Design the revolving handle for the crank of a hand-driven laminator.

- It turns on a bought shoulder screw: shoulder 10 mm across and 50 mm long, head 16 mm across and 7 mm high. Measure from the shoulder's inner end, where the screw clamps on a 14 mm steel bush in the handwheel.
- The handle must spin freely between bush and head, and stay on.
- A whole adult hand closes round it. The screw head must not touch the palm.
- Force: about 50 N in steady cranking, 200 N at worst, anywhere along its length.
- Indoor use, bare hands, no lubrication by the user.
- 1,200 a year.

A full hand needs more than the screw's 50 mm, so the grip is 85 mm long and the head sits deep inside it, some 28 mm below the open end.

It is pressed in phenolic, which runs dry on a steel shoulder. The bore starts at 10.3 mm and widens slightly outward. The seat under the head lies at 49.4 mm, which leaves 0.6 mm of end play in all.

The recess starts at 18 mm, 1 mm a side clear of the head, so that the outer end runs on the shoulder. At the seat the bore has widened to 11.2 mm, 0.6 mm a side clear of the shoulder, and a grip tilted that far moves about 0.7 mm at the head's outer rim. A recess of 16.6 mm, only 0.3 mm a side clear of the head, would rub under load on that rim, which is often knurled.

Outside, it swells from 16 mm at the wheel to 22 mm at 35 mm, eased by a large radius, and then widens by 1 degree a side to the end. Everything therefore opens toward the outer end: the mould parts there, and one stepped core forms bore and recess.

The wall round the recess is about 2.25 mm. With 200 N at the tip it bends by 200 × 36 = 7 N·m at the seat, or some 11 MPa.

CAD program (FreeCAD, mm):

```python
"""Grip."""

import FreeCAD as App
import Part
from FreeCAD import Vector
from math import atan2, cos, radians, sin, tan

grip_l, grip_root_d, grip_d, grip_taper_l = 85, 16, 22, 35
spindle_d, spindle_l, spindle_head_d, grip_play = 10, 50, 16, 0.3  # ISO 7379 shoulder screw
head_play = 1  # a side; more than the bore's at the seat, so that the grip runs on the shoulder and not on the head
draft = 1

seat, lean = spindle_l - 2 * grip_play, tan(radians(draft))
bore_r, head_r = (spindle_d + grip_play) / 2, spindle_head_d / 2 + head_play

# the arc that rounds the corner between the taper and the drafted length
round_r = 100
corner = Vector(grip_d / 2, 0, grip_taper_l)
taper = atan2((grip_d - grip_root_d) / 2, grip_taper_l)
half_turn, middle = (taper - radians(draft)) / 2, (taper + radians(draft)) / 2
setback = round_r * tan(half_turn)
arc_start = corner - Vector(sin(taper), 0, cos(taper)) * setback
arc_middle = corner + Vector(-cos(middle), 0, sin(middle)) * (round_r / cos(half_turn) - round_r)
arc_end = corner + Vector(sin(radians(draft)), 0, cos(radians(draft))) * setback

arc = Part.Arc(arc_start, arc_middle, arc_end).toShape()
outline = Part.makePolygon([
    arc_end,
    Vector(grip_d / 2 + lean * (grip_l - grip_taper_l), 0, grip_l),
    Vector(head_r + lean * (grip_l - seat), 0, grip_l),
    Vector(head_r, 0, seat),
    Vector(bore_r + lean * seat / 2, 0, seat),
    Vector(bore_r, 0, 0),
    Vector(grip_root_d / 2, 0, 0),
    arc_start,
])
section = Part.Face(Part.Wire([arc] + outline.Edges))
grip = section.revolve(Vector(0, 0, 0), Vector(0, 0, 1), 360)

result = grip
Part.show(result)
```
